This part closes the front of a 65 mm motor, bolts it to a machine and holds its front ball bearing, 10 × 26 × 8 mm, against 170 N radially, 100 N rearward and 30 N forward, at 80 °C. Measured rearward from the mounting face, the bearing starts at 2 mm, the winding's insulation at 15.5 mm, and at 6.5 mm a housing 64.4 mm across, with a 60 mm mouth 7.6 mm deep and M4 threads at ±27.8, ±19.4 mm; its pan-head screws (7.8 × 3.1 mm) must stay below the face, and the joint must keep out dust. The machine has a 28 mm recess, 3 mm deep, and screws reaching 6 mm in: four M5 on 48 mm and four M4 on 36 mm, both upright and level, and four M5 on 40 mm at 45°; a 16.2 mm circlip turns just ahead of the bearing, and 20,000 are needed a year.

Twelve tapped holes, a bearing seat and a spigot in one piece, 20,000 times a year, suit a die casting in A380 with only fits, faces and holes machined. The plate is 6.5 mm thick. From behind it is cored to a 4 mm floor, leaving eight ribs 8 mm wide; all twelve holes fall on these, so each can be threaded 7 mm deep without breaking through.

The bearing seat is 26.02 mm, for retaining compound. A lip of 19 mm bore stops the bearing in front and clears the turning circlip by 1.4 mm. A 1.3 mm groove behind takes a bore circlip, so the axial load doesn't rest on the bond alone.

The spigot is 59.95 mm and ends at 13.6 mm, short of the mouth's bottom. Its groove, 1.2 mm deep, squeezes a 1.5 mm O-ring by a fifth. The screw pockets are 3.3 mm deep, which sinks the heads by 0.2 mm, and they open outward because a wall outside the heads would be under 1 mm thick.

CAD program (FreeCAD, mm):

```python
"""Flange. Mounting face: pilot 28, M5 on circles of 48 and 40, M4 on 36. Seat for a 6000 bearing."""

import math
import FreeCAD as App
import Part
from FreeCAD import Vector

FRAME = 65  # across flats
TOP_FLAT = 23.5
FACET_ANGLE = 27
CORNER_R = 5
RIDGE_R = 3  # where a facet meets the top or bottom flat
PLATE_T = 6.5  # plate thickness
SCREW_X, SCREW_Y = 27.8, 19.4
SCREW_CLEAR = 4.5
PITCH = {3: 0.5, 4: 0.7, 5: 0.8, 16: 1.5}
TAP_DRILL = {d: round(d - p, 1) for d, p in PITCH.items()}
DRILL_POINT = 140
SINK = 0.25  # a countersink's width beyond its thread
LEAD_IN = 0.5
STOCK = 0.5  # on the machined faces of die castings
DRAFT_OUT, DRAFT_IN, CAST_R = 3, 3, 0.5
FACE_BREAK = 0.3
POCKET_DEPTH, POCKET_X, POCKET_Y, POCKET_R = 3.3, 23.5, 14.8, 4
PILOT_D, PILOT_H, PILOT_R, LIP_D = 28, 2.5, 1.5, 19
MOUNT_CIRCLES = [(5, 48, 0), (5, 40, 45), (4, 36, 0)]  # thread, circle, first angle; four holes on each
MOUNT_THREAD, MOUNT_DRILL = 7, 9.5  # blind depths
FLANGE_END_AT = 13.6  # leaves 1.8 of bore behind the circlip
FLANGE_FLOOR, FLANGE_HUB_D, FLANGE_RING_D, FLANGE_RIB = 4, 33, 54, 8  # coring from behind
FRONT_BEARING = (10, 26, 8)  # 6000: bore, outside, width
FRONT_BEARING_AT, FRONT_SEAT_PLAY = 2, 0.02  # C3 clearance; retaining compound, cured at 80 C, keeps the ring tight when warm
BORE_CLIP_GROOVE = 27.2
BORE_CLIP_SLOT = 1.3
MOUTH_D, SPIGOT_PLAY = 60, 0.05
SEAL_GROOVE_D, SEAL_GROOVE_W, SEAL_LAND = 57.6, 2, 1
SPIGOT_D = MOUTH_D - SPIGOT_PLAY
BORE_CLIP_AT = FRONT_BEARING_AT + FRONT_BEARING[2]
CORNERS = [(sx * SCREW_X, sy * SCREW_Y) for sx, sy in ((1, 1), (-1, 1), (-1, -1), (1, -1))]
ORIGIN, AXIS = Vector(0, 0, 0), Vector(0, 0, 1)


def tan(degrees):
    return math.tan(math.radians(degrees))


def turn(x, y, degrees):
    c, s = math.cos(math.radians(degrees)), math.sin(math.radians(degrees))
    return x * c - y * s, x * s + y * c


def on_circle(d, first, count=4):
    return [turn(d / 2, 0, first + 360 / count * k) for k in range(count)]


def section(points):
    """Half a section through the axis, from (radius, z) points."""
    corners = [Vector(r, 0, z) for r, z in points]
    return Part.Face(Part.makePolygon(corners + corners[:1]))


def frame_corners(across):
    """The frame's outline as (x, y, corner radius)."""
    half, inset = across / 2, (FRAME - across) / 2
    flat = TOP_FLAT / 2 - inset * tan(FACET_ANGLE / 2)
    quarter = [(half, half - (half - flat) * tan(FACET_ANGLE), CORNER_R - inset), (flat, half, RIDGE_R - inset)]
    upper = quarter + [(-x, y, r) for x, y, r in reversed(quarter)]
    return upper + [(-x, -y, r) for x, y, r in upper]


def rounded(corners, z=0):
    """A polygon from (x, y, corner radius) points."""
    points = [Vector(x, y, z) for x, y, _ in corners]
    arcs = []
    for i, (_, _, r) in enumerate(corners):
        corner = points[i]
        before = (points[i - 1] - corner).normalize()
        after = (points[(i + 1) % len(points)] - corner).normalize()
        half = before.getAngle(after) / 2
        middle = (before + after).normalize()
        reach = r / math.tan(half)
        arcs.append((corner + before * reach, corner + middle * (r / math.sin(half) - r), corner + after * reach))
    edges = []
    for arc, following in zip(arcs, arcs[1:] + arcs[:1]):
        edges.append(Part.Arc(*arc).toShape())
        edges.append(Part.LineSegment(arc[2], following[0]).toShape())
    return Part.Wire(edges)


def frame_outline(inset, z):
    return rounded(frame_corners(FRAME - 2 * inset), z)


def pocket_outline(inset, z):
    half, r = 10 - inset, POCKET_R - inset
    return rounded([(half, half, r), (-half, half, r), (-half, -half, r), (half, -half, r)], z)


def coring_outline(inset, z):
    """The space between two ribs, from the hub to the ring."""
    hub, ring = FLANGE_HUB_D / 2 + inset, FLANGE_RING_D / 2 - inset
    rib, r = FLANGE_RIB / 2 + inset, 1.5 - inset
    y = rib + r
    near = Vector(math.sqrt((hub + r) ** 2 - y ** 2), y, z)  # centres of the corner arcs
    far = Vector(math.sqrt((ring - r) ** 2 - y ** 2), y, z)
    to_rib = Vector(0, -1, 0)
    to_hub = Vector(-near.x, -near.y, 0).normalize()
    to_ring = Vector(far.x, far.y, 0).normalize()

    def across(p):
        return Vector(*turn(p.x, -p.y, 45), p.z)

    a = [near + to_hub * r, near + (to_hub + to_rib).normalize() * r, near + to_rib * r]
    b = [far + to_rib * r, far + (to_rib + to_ring).normalize() * r, far + to_ring * r]
    c = [across(p) for p in reversed(b)]
    d = [across(p) for p in reversed(a)]
    curves = [
        Part.Arc(*a), Part.LineSegment(a[2], b[0]),
        Part.Arc(*b), Part.Arc(b[2], Vector(*turn(ring, 0, 22.5), z), c[0]),
        Part.Arc(*c), Part.LineSegment(c[2], d[0]),
        Part.Arc(*d), Part.Arc(d[2], Vector(*turn(hub, 0, 22.5), z), a[0]),
    ]
    return Part.Wire([curve.toShape() for curve in curves])


def drafted(outline, top, bottom, draft):
    """A solid from the outline at the top, narrowing by the draft toward the bottom."""
    inset = (top - bottom) * tan(draft)
    return Part.makeLoft([outline(0, top), outline(inset, bottom)], True, True)


def edges_at(shape, z):
    return [e for e in shape.Edges if all(abs(v.Z - z) < 0.001 for v in e.Vertexes)]


def blind_thread(d, thread, drill):
    """A countersunk tapped hole from z = 0 toward +z."""
    r, core = d / 2, TAP_DRILL[d] / 2
    return section([(0, 0), (r + SINK, 0), (r, SINK), (r, thread), (core, thread), (core, drill), (0, drill + core / tan(DRILL_POINT / 2))]).revolve(ORIGIN, AXIS, 360)


def spigot_line(shoulder, end):
    """A spigot with its O-ring groove and lead-in, from the shoulder to the end."""
    way, r = math.copysign(1, end - shoulder), SPIGOT_D / 2
    near, far = shoulder + way * SEAL_LAND, shoulder + way * (SEAL_LAND + SEAL_GROOVE_W)
    return [(r, shoulder), (r, near), (SEAL_GROOVE_D / 2, near), (SEAL_GROOVE_D / 2, far), (r, far), (r, end - way * LEAD_IN), (r - LEAD_IN, end)]


FRONT_SEAT_R = (FRONT_BEARING[1] + FRONT_SEAT_PLAY) / 2
FLANGE_BORE_LINE = [
    (FRONT_SEAT_R + LEAD_IN, FLANGE_END_AT), (FRONT_SEAT_R, FLANGE_END_AT - LEAD_IN),
    (FRONT_SEAT_R, FRONT_BEARING_AT), (LIP_D / 2, FRONT_BEARING_AT), (LIP_D / 2, -PILOT_H),
]
MOUNT_HOLES = [(d, at) for d, circle, first in MOUNT_CIRCLES for at in on_circle(circle, first)]


def flange_casting():
    """The flange as it leaves the die, parted at the back of its plate."""
    part_z, seat_r, lip_r = PLATE_T + STOCK, FRONT_BEARING[1] / 2 - STOCK, LIP_D / 2 - STOCK
    end_z, spigot_r = FLANGE_END_AT + STOCK, SPIGOT_D / 2 + 1.3 * STOCK

    # open, for the screw heads
    pocket = drafted(pocket_outline, POCKET_DEPTH, POCKET_DEPTH - PLATE_T, -DRAFT_IN)
    pocket = pocket.makeFillet(CAST_R, edges_at(pocket, POCKET_DEPTH))
    pockets = [pocket.translated(Vector(math.copysign(POCKET_X + 10, x), math.copysign(POCKET_Y + 10, y), 0)) for x, y in CORNERS]

    casting = drafted(frame_outline, part_z, -STOCK, DRAFT_OUT).cut(pockets)
    front = min(casting.Faces, key=lambda f: f.CenterOfMass.z)
    casting = casting.makeChamfer(FACE_BREAK + STOCK, front.Edges)

    pilot_r = PILOT_D / 2 + STOCK
    pilot = section([(0, -STOCK), (pilot_r, -STOCK), (pilot_r - PILOT_H * tan(DRAFT_IN), -PILOT_H - STOCK), (0, -PILOT_H - STOCK)]).revolve(ORIGIN, AXIS, 360)
    spigot = section([(0, part_z), (spigot_r, part_z), (spigot_r - (end_z - part_z) * tan(DRAFT_OUT), end_z), (0, end_z)]).revolve(ORIGIN, AXIS, 360)
    casting = casting.fuse(pilot).fuse(spigot).removeSplitter()

    # between the ribs that take the tapped holes
    coring = drafted(coring_outline, end_z, FLANGE_FLOOR, DRAFT_IN)
    coring = coring.makeFillet(0.8, edges_at(coring, FLANGE_FLOOR))
    casting = casting.cut([coring.rotated(ORIGIN, AXIS, angle) for angle in range(0, 360, 45)])

    floor_z = FRONT_BEARING_AT + STOCK
    bore = section([(0, -PILOT_H - STOCK), (lip_r, -PILOT_H - STOCK), (lip_r - (floor_z + PILOT_H + STOCK) * tan(DRAFT_IN), floor_z),
                    (seat_r + 0.2 - (end_z - floor_z) * tan(DRAFT_IN), floor_z), (seat_r + 0.2, end_z), (0, end_z)]).revolve(ORIGIN, AXIS, 360)
    casting = casting.cut(bore)

    leads = []  # cored leads
    for d, at in MOUNT_HOLES:
        r = TAP_DRILL[d] / 2 - 0.2
        leads.append(Part.makeCone(r, r - MOUNT_THREAD * tan(DRAFT_IN), MOUNT_THREAD, Vector(*at, -STOCK)))
    return casting.cut(leads)


turned = section(FLANGE_BORE_LINE + [(PILOT_D / 2, -PILOT_H), (PILOT_D / 2, 0), (FRAME, 0), (FRAME, PLATE_T)] + spigot_line(PLATE_T, FLANGE_END_AT)).revolve(ORIGIN, AXIS, 360)
pilot_edge = [e for e in edges_at(turned, -PILOT_H) if isinstance(e.Curve, Part.Circle) and abs(e.Curve.Radius - PILOT_D / 2) < 0.001]
turned = turned.makeFillet(PILOT_R, pilot_edge)

flange = flange_casting().common(turned)
flange = flange.cut(Part.makeCylinder(BORE_CLIP_GROOVE / 2, BORE_CLIP_SLOT, Vector(0, 0, BORE_CLIP_AT)))
flange = flange.cut([blind_thread(d, MOUNT_THREAD, MOUNT_DRILL).translated(Vector(*at, 0)) for d, at in MOUNT_HOLES])
flange = flange.cut([Part.makeCylinder(SCREW_CLEAR / 2, FLANGE_END_AT, Vector(x, y, 0)) for x, y in CORNERS])

result = flange.removeSplitter()
Part.show(result)
```
